This ring joins the forearm tube of an air-driven display hand to its wrist. Visitors look through it at the hoses, so no metal may show in it. Positions run along the axis from the tube's end face, forward positive.
- Tube: 46 mm outside, bored 42.5 mm, 10.3 mm deep.
- Wrist plate: rear face at +18 mm, 4 mm thick, with eight countersunk 2.7 mm holes at 24.2 mm radius, 14° either side of the four main axes.
- Hose core: 31.9 mm across, running through to the plate. Its flange, 37 mm across with one flat 16.5 mm off the axis, a quarter turn from the outermost hose, lies from -2 to 0 and must neither turn nor move rearward.
- Some 3 mm hoses leave the core beyond +3 mm. At the plate, four lie 18.75 mm off the axis, near the diagonals, and the outermost 20.1 mm off it, on a main axis.
- Fittings within a 33.2 mm circle must pass through for service.
- Bending at the plate: 2.5 N m.
- At most 65 mm across. Three a year.

The ring has to be clear and carry a bending load, so I turn it from acrylic rod, mill the hollow and polish it. A 42.4 mm spigot, 10 mm long, is cemented into the tube, and a 58 mm shoulder meets the tube's end.

The rear bore is 34 mm, which passes the 33.2 mm fittings but stops the flange. The flange lies in a 37.1 mm seat with a matching flat. From +3 mm on, the hollow opens to an octagon 41 mm across the flats with rounded corners, and one of these takes the outermost hose, which reaches 21.6 mm radius.

Eight M2.5 threads, 9 mm deep, take clear plastic screws from the wrist side. The bending pulls the worst one with 2.5 / (4 x 0.0242) = 26 N, or 8 MPa. The threads keep 2.2 mm of wall toward the hollow. Eight scallops, 1.8 mm deep, flute the outside.

CAD program (FreeCAD, mm):

```python
"""Collar. A fluted ring with a square shoulder. Clear screws enter it from inside the wrist: 2.5 N m there pull one of them with 26 N, or 8 MPa."""

import math
import FreeCAD as App
import Part
from FreeCAD import Vector

LEAD = 0.3  # lead-in chamfer
SLIP = 0.1  # play of a seat that is pushed or cemented in
TUBE_D = 46
TUBE_WALL = 2
TUBE_BORE = TUBE_D - 2 * TUBE_WALL
TUBE_SEAT, TUBE_LAP = TUBE_BORE + 0.5, 10  # both ends are bored true
COLLAR_D, COLLAR_L, COLLAR_BORE, COLLAR_WEB, COLLAR_CHAMFER, COLLAR_EDGE = 58, 18, 41, 3, 1, 0.5
COLLAR_WAY = 34  # the fittings pass through it
SCALLOPS, SCALLOP_R, SCALLOP_DEPTH = 8, 24, 1.8
COLLAR_SCREW_D = 2.5
COLLAR_SCREW_R = 24.2
COLLAR_TAP = 9
COLLAR_CORNER = 5.5
COLLAR_SCREW_ANGLES = [a + s * 14 for a in range(0, 360, 90) for s in (-1, 1)]
FLANGE_D, FLANGE_T, FLANGE_FLAT, FLANGE_CORNER = 37, 2, 16.5, 6  # of the hose core
PITCH = {2: 0.4, 2.5: 0.45, 3: 0.5, 4: 0.7}
X = Vector(1, 0, 0)


def cut_holes(part, holes):
    """Sinks the tapped holes into the part. A tapped hole is drilled three pitches deeper than its thread."""
    for at, along, d, depth in holes:
        part = part.cut(Part.makeCylinder(d / 2, depth, at, along))
        part = part.cut(Part.makeCylinder((d - PITCH[d]) / 2, depth + 3 * PITCH[d], at, along))
    return part


def half_section(points):
    """The face of a turned piece from its (x, radius) corners."""
    corners = [Vector(x, r, 0) for x, r in points]
    return Part.Face(Part.makePolygon(corners + corners[:1]))


def turned(outside, bore):
    section = half_section([(outside[0][0], bore / 2), *outside, (outside[-1][0], bore / 2)])
    return section.revolve(Vector(0, 0, 0), X, 360)


def stem(d, length):
    """A stem that slips into a hole of that size, and stands back from its shoulder at x = 0."""
    r = (d - SLIP) / 2
    return [(-length, r - 0.2), (LEAD - length, r), (0, r)]


def mouth(part, x, within):
    """The edges of the opening in the face at x, inside that diameter."""
    return [e for e in part.Edges
            if all(abs(v.X - x) < 0.01 and math.hypot(v.Y, v.Z) < within / 2 - 0.5 for v in e.Vertexes)]


def flatted(x, d, flat, corner, play=0):
    """The face at x of a circle with one flat below its centre, which lets a piece in one way round only."""
    r, low = (d + play) / 2, flat + play / 2
    # centre of the corner's arc, and the direction in which it meets the circle
    cy, cz = math.sqrt((r - corner) ** 2 - (low - corner) ** 2), corner - low
    end = math.atan2(cz, cy)
    middle = (end - math.pi / 2) / 2

    def both(y, z):
        return Vector(x, y, z), Vector(x, -y, z)

    foot_r, foot_l = both(cy, -low)
    mid_r, mid_l = both(cy + corner * math.cos(middle), cz + corner * math.sin(middle))
    top_r, top_l = both(r * math.cos(end), r * math.sin(end))
    return Part.Face(Part.Wire([
        Part.LineSegment(foot_l, foot_r).toShape(),
        Part.Arc(foot_r, mid_r, top_r).toShape(),
        Part.Arc(top_r, Vector(x, 0, r), top_l).toShape(),
        Part.Arc(top_l, mid_l, foot_l).toShape(),
    ]))


def radial(angle):
    return Vector(0, math.cos(math.radians(angle)), math.sin(math.radians(angle)))


FLANGE, FLANGE_SEAT = (FLANGE_D, FLANGE_FLAT, FLANGE_CORNER), -FLANGE_T  # in the collar
COLLAR_OUTSIDE = [*stem(TUBE_SEAT, TUBE_LAP), (0, COLLAR_D / 2 - COLLAR_EDGE), (COLLAR_EDGE, COLLAR_D / 2),
                  (COLLAR_L - COLLAR_EDGE, COLLAR_D / 2), (COLLAR_L, COLLAR_D / 2 - COLLAR_EDGE)]
COLLAR_HOLES = [(X * COLLAR_L + radial(a) * COLLAR_SCREW_R, Vector(-1, 0, 0), COLLAR_SCREW_D, COLLAR_TAP)
                for a in COLLAR_SCREW_ANGLES]


def hose_room():
    """The collar's hollow: its corners take the outermost hoses"""
    r = COLLAR_BORE / 2 / math.cos(math.pi / SCALLOPS)
    corners = [X * COLLAR_WEB + radial(i * 360 / SCALLOPS) * r for i in range(SCALLOPS)]
    room = Part.Face(Part.makePolygon(corners + corners[:1])).extrude(X * COLLAR_L)
    return room.makeFillet(COLLAR_CORNER, [e for e in room.Edges if e.BoundBox.XLength > 1])


collar = turned(COLLAR_OUTSIDE, COLLAR_WAY)
collar = collar.cut(hose_room())
for i in range(SCALLOPS):
    centre = radial(i * 360 / SCALLOPS) * (COLLAR_D / 2 - SCALLOP_DEPTH + SCALLOP_R)
    collar = collar.cut(Part.makeCylinder(SCALLOP_R, COLLAR_L, centre, X))
collar = collar.cut(flatted(FLANGE_SEAT, *FLANGE, SLIP).extrude(X * COLLAR_L)).removeSplitter()
collar = collar.makeChamfer(COLLAR_CHAMFER, mouth(collar, COLLAR_WEB, COLLAR_BORE))
collar = cut_holes(collar, COLLAR_HOLES)

result = collar.removeSplitter()
Part.show(result)
```
